This wheel is the second stage of a mini servo's train. It is driven low down, but its output pinion sits high up, so it has to bridge the height between them. Stall torque 38 mN m, losses ignored; 2,050 rpm at most.

Heights in mm from the case joint:
- Driving pinion: 9 teeth, module 0.3, 20°, shift 0.5, centres 5.925, toothed from 3.65 to 5.75. Ratio 31:9.
- Below: a flat boss at 3.9. From it a post, 3.6 across, rises on this wheel's axis to 5.70 and holds the pin.
- Carried pinion: a plain ground spigot 3.04 across, from 5.75 to 7.70, with its shoulder on top. The pinion's own bore runs on the pin.
- From 5.8 upward a 3.78 pinion turns on the driving axis.

30,000 a year. Grease-lubricated.

The two heights shape the part: a thin toothed disc at the bottom with a tall hub on it. The disc has 31 teeth, a 0.9 mm face and 9.45 mm outside. It clears the boss by 0.15 mm.

The hub rises 3.65 mm to the carried pinion's shoulder. At 6.2 mm across it stays 0.9 mm clear of the small pinion beside it.

The pin's post stands where the hub is, so the hub is hollowed from below to 4.2 mm for 1.8 mm. That leaves 0.3 mm round the post and a wall of 1.0 mm. The post can then grip its pin inside the gear, without adding height.

Above the hollow a 3.0 mm bore takes the spigot, 0.04 mm tight over 1.85 mm. Brass C360 turns cleanly from bar and runs well against a steel pinion. The teeth are hobbed, 0.035 mm thin for free running.

The model, in CadQuery:

```python
"""Wheel A, hub up. Its underside is at z = 0, which lies 4.05 mm above the case joint."""

from math import acos, cos, degrees, pi, radians, sin, tan
import cadquery as cq


def polar(r, angle):
    return r * cos(radians(angle)), r * sin(radians(angle))


FINE = 0.3
FAST_THINNED = 0.035  # the two fast meshes have more backlash, which the output hardly sees
WHEEL_A_TEETH = 31
WHEEL_A_SHIFT = -0.75
PRESSURE_ANGLE = 20

TIP_R = FINE * (WHEEL_A_TEETH + 2 + 2 * WHEEL_A_SHIFT) / 2
ROOT_R = FINE * (WHEEL_A_TEETH - 2.5 + 2 * WHEEL_A_SHIFT) / 2

WHEEL_A_FACE = 0.9
HUB_A_D = 6.2
HUB_A_H = 3.65
HUB_A_CHAMFER = 0.3
HOLLOW_A_D, HOLLOW_A_H, BORE_A_D = 4.2, 1.8, 3.0


def teeth():
    """Outline of involute teeth, one of them centred on +X; their tips run just past the blank."""
    alpha = radians(PRESSURE_ANGLE)
    base, tip = FINE * WHEEL_A_TEETH / 2 * cos(alpha), TIP_R + 0.01
    flank = []
    for r in (base + (tip - base) * f for f in (0, 0.15, 0.4, 0.7, 1)):
        roll = acos(base / r)
        half = (pi / 2 + 2 * WHEEL_A_SHIFT * tan(alpha) - FAST_THINNED / FINE) / WHEEL_A_TEETH + tan(alpha) - alpha - tan(roll) + roll
        flank.append((r, degrees(half)))
    pitch, foot = 360 / WHEEL_A_TEETH, flank[0][1]
    outline = cq.Workplane("XY").moveTo(*polar(ROOT_R, -foot))
    for at in (k * pitch for k in range(WHEEL_A_TEETH)):
        rise = [polar(r, at - half) for r, half in flank]
        fall = [polar(r, at + half) for r, half in reversed(flank)]
        outline = (
            outline.lineTo(*rise[0])
            .spline(rise[1:], includeCurrent=True)
            .threePointArc(polar(tip, at), fall[0])
            .spline(fall[1:], includeCurrent=True)
            .lineTo(*polar(ROOT_R, at + foot))
            .threePointArc(polar(ROOT_R, at + pitch / 2), polar(ROOT_R, at + pitch - foot))
        )
    return outline.close()


WHEEL_A_BLANK = [
    (HOLLOW_A_D / 2, 0),
    (TIP_R, 0),
    (TIP_R, WHEEL_A_FACE),
    (HUB_A_D / 2, WHEEL_A_FACE),
    (HUB_A_D / 2, HUB_A_H - HUB_A_CHAMFER),
    (HUB_A_D / 2 - HUB_A_CHAMFER, HUB_A_H),
    (BORE_A_D / 2, HUB_A_H),
    (BORE_A_D / 2, HOLLOW_A_H),
    (HOLLOW_A_D / 2, HOLLOW_A_H),
]

blank = cq.Workplane("XZ").polyline(WHEEL_A_BLANK).close().revolve(360, (0, 0, 0), (0, 1, 0))
gaps = cq.Workplane("XY").circle(TIP_R + 1).extrude(WHEEL_A_FACE).cut(teeth().extrude(WHEEL_A_FACE))

result = blank.cut(gaps)
```
